Cross-piece that joins a vertical pan spindle to the two upright arms of a camera fork. It sits high on a small floating vehicle, so every gram counts. Heights are from the spindle's shoulder, x from its axis.

- Spindle: 8 mm diameter above a 15 mm shoulder. It has a flat 3.5 mm from its axis, centred at height 2.75, and a thread from height 4.5 to 8 for a clamping nut 2 mm thick.
- Arms: 16 mm wide and 3.04 mm thick, inner faces at x ±35, feet at height 5.5. Each has two M3 threads at height 16.5, 4 mm either side of the middle.
- A cable in a 4 mm sleeve passes through the +x side at height 8.5.
- The camera sweeps down to height 14.8 between the arms.
- Pan torque up to 0.8 N m, without slack.
- Outdoors and wet; 150 a year.

I make it a shallow U, milled from 6061 bar: a 5.5 mm floor with an ear outside each arm. It is 87 mm wide and 20 mm deep, a little more than the arms. The ears rise to 21.5 mm, are 5.5 mm thick and back the arms over 16 mm of height, so the screws only clamp. The floor stays well below the camera's sweep.

The centre hole is reamed to 8.03 mm for a close fit. The nut clamps the floor, and an M3 set screw from the side bears on the spindle's flat to take out slack. Its 2 mm tip has a lever of only 1 mm on that flat, so alone it would see 0.8 / 0.001 = 800 N; the nut's friction has to hold the torque.

Two pockets from below, 26 x 15 x 4 mm, leave 1.5 mm of floor and remove about 8 g of 35. The middle stays solid for the spindle.

CAD program (build123d, mm):

```python
"""Fork base. z counts from the ground under the vehicle: the spindle's shoulder, height 0 in the brief, is at z = 144.5. The spindle's axis is Z."""

from collections import namedtuple
from build123d import *

X, Y, Z = Vector(1, 0, 0), Vector(0, 1, 0), Vector(0, 0, 1)
SIDES = (1, -1)  # left, right
PITCH = {2: 0.4, 2.5: 0.45, 3: 0.5, 4: 0.7, 5: 0.8}
CLEAR = {2: 2.4, 2.5: 2.9, 3: 3.4, 4: 4.5, 5: 5.5}
TIGHT = 0.03  # goes on the bore of a close fit
PLATE = 3.04
FORK_W = 87
FORK_D = 20
FORK_Z = (144.5, 150, 166)
ARM_X = 35
FORK_CABLE_Z = 153
ARM_SCREWS = [(s * 4, 161) for s in SIDES]  # y and z
FORK_POCKET = ((10, 36), 15, 4)  # from and to, width, depth
SPINDLE_D = 8
SPINDLE_BORE = 4
Drilled = namedtuple("Drilled", "at along d depth kind blind pitch", defaults=("drill", False, None))  # kind: drill, ream or tap
FORK_SET_Z, FORK_EAR_T = sum(FORK_Z[:2]) / 2, FORK_W / 2 - ARM_X - PLATE
FORK_HOLES = [Drilled((0, 0, FORK_Z[1]), -Z, SPINDLE_D + TIGHT, FORK_Z[1] - FORK_Z[0], "ream"), Drilled((0, FORK_D / 2, FORK_SET_Z), -Y, 3, FORK_D / 2 - 3, "tap"),
              *(Drilled((s * FORK_W / 2, *at), -s * X, CLEAR[3], FORK_EAR_T) for s in SIDES for at in ARM_SCREWS), Drilled((FORK_W / 2, 0, FORK_CABLE_Z), -X, SPINDLE_BORE, FORK_EAR_T)]


def drill(holes):
    """Threads stand at their major diameter; under a blind one the tapping drill goes three pitches further."""
    cuts = [(hole.d, hole.depth, hole) for hole in holes] + [(hole.d - PITCH[hole.d], hole.depth + 3 * PITCH[hole.d], hole) for hole in holes if hole.blind]
    if cuts:
        add([Solid.make_cylinder(d / 2, depth, Plane(hole.at, z_dir=hole.along)) for d, depth, hole in cuts], mode=Mode.SUBTRACT)


def outline(points, radius=0):
    """A polygon; a third number rounds that corner."""
    turning = sum(a[0] * b[1] - a[1] * b[0] for a, b in zip(points, [*points[1:], points[0]]))
    with BuildSketch() as shape:
        Polygon(*[p[:2] for p in points[::1 if turning > 0 else -1]], align=None)
        for p in points:
            if r := (p[2] if len(p) > 2 else radius):
                fillet(shape.vertices().sort_by_distance((*p[:2], 0))[0], r)
    return shape.sketch


def oblong(xs, ys, radius=0):
    return outline([(xs[0], ys[0]), (xs[1], ys[0]), (xs[1], ys[1]), (xs[0], ys[1])], radius)


def both(half):
    return (-half, half)


def slab(plane, sketch, thickness, mode=Mode.ADD):
    extrude(plane * sketch, thickness, dir=plane.z_dir, mode=mode)


def level(z):
    return Plane.XY.offset(z)


def across(y):
    """The upright plane at y: its sketch is (x, z), and it grows forward."""
    return Plane.XZ.offset(-y)


ear = ARM_X + PLATE
half = [(FORK_W / 2, FORK_Z[0]), (FORK_W / 2, FORK_Z[2]), (ear, FORK_Z[2]), (ear, FORK_Z[1])]
with BuildPart() as base:
    slab(across(FORK_D / 2), outline(half + [(-x, z) for x, z in reversed(half)]), FORK_D)
    for s in SIDES:
        slab(level(FORK_Z[0]), oblong([s * x for x in FORK_POCKET[0]], both(FORK_POCKET[1] / 2), 3.4), FORK_POCKET[2], Mode.SUBTRACT)
    drill(FORK_HOLES)

result = base.part
```
